This spindle carries the rotating contact arm of a voltage regulator, upright and under oil. Heights are from the regulator's base.

- Two bronze bushes guide it. Their bores are 12 mm and close by about 0.045 when pressed in. Their outer end faces are at heights -16 and 134.
- The arm's hub, bore 12, sits just above the upper bush. A 4 mm cross pin at height 157.4 must drive it.
- A coupling drives the spindle through a second 4 mm pin at height 184, parallel to the first. Both pins must stay tight in the spindle.
- The coupling's bore is 16 mm, with its floor at height 198; it is lowered on blind.
- The spindle must not lift out, yet turn freely.
- Torque is 3.8 N m at most, at 90 degrees a second, back and forth for years.
- 600 a year.

The bushes fix the diameter. They end up near 11.955 mm, so the spindle is ground to 11.91 and runs with about 0.045 mm of play. Centreless grinding suits a plain bar of one diameter, and C45 wears well against bronze.

Torque hardly loads it: 16 × 3,800 / (π × 11.91³) is 11.5 MPa, and even four times that at a pin hole is only 46.

Both pin holes are reamed to 3.98 mm, so that 4 mm pins press in and stay. They are drilled in the same direction, because the arm's angle is set from the coupling through them.

At the foot, a groove 9 mm in diameter and 1.15 wide takes a standard clip, just under the lower bush. It holds the spindle down and lies outside the torque path.

The top ends at 194 mm, 4 below the coupling's floor. A long taper, 1.5 mm on the radius over 3, helps the coupling find it.

The model, in OpenSCAD:

```openscad
// Brush spindle.

$fn = 96;

PIN_D = 4;
PIN_TIGHT = 0.02;
POST_FOOT = -14;
POST_TOP = 132;
SHAFT_D = 12;
SPINDLE_PLAY = 0.09;  // pressing closes the bushes by half the play
SPINDLE_FLOAT = 0.4;
BUSH_FLANGE = [22, 2];
CLIP_GROOVE = [9, 1.15];  // DIN 6799
HUB_Z = POST_TOP + BUSH_FLANGE[1] + SPINDLE_FLOAT;
HUB_PIN_Z = 23;
DOG_Z = 184;
SPINDLE_TOP = 194;

SPINDLE_D = SHAFT_D - SPINDLE_PLAY;
CLIP_Z = POST_FOOT - BUSH_FLANGE[1] - 1.1;

r = SPINDLE_D / 2;
foot = CLIP_Z - 4;
eps = 0.1;

module clip_groove() {
    translate([0, 0, CLIP_Z])
        linear_extrude(CLIP_GROOVE[1])
            difference() {
                circle(d = SHAFT_D);
                circle(d = CLIP_GROOVE[0]);
            }
}

module pin_hole(z) {
    translate([0, 0, z])
        rotate([90, 0, 0])
            cylinder(d = PIN_D - PIN_TIGHT, h = SPINDLE_D + 2 * eps, center = true);
}

module spindle() {
    difference() {
        rotate_extrude()
            polygon([
                [0, foot], [r - 1, foot], [r, foot + 1],
                [r, SPINDLE_TOP - 3], [r - 1.5, SPINDLE_TOP], [0, SPINDLE_TOP]
            ]);
        clip_groove();
        for (z = [HUB_Z + HUB_PIN_Z, DOG_Z])
            pin_hole(z);
    }
}

spindle();
```
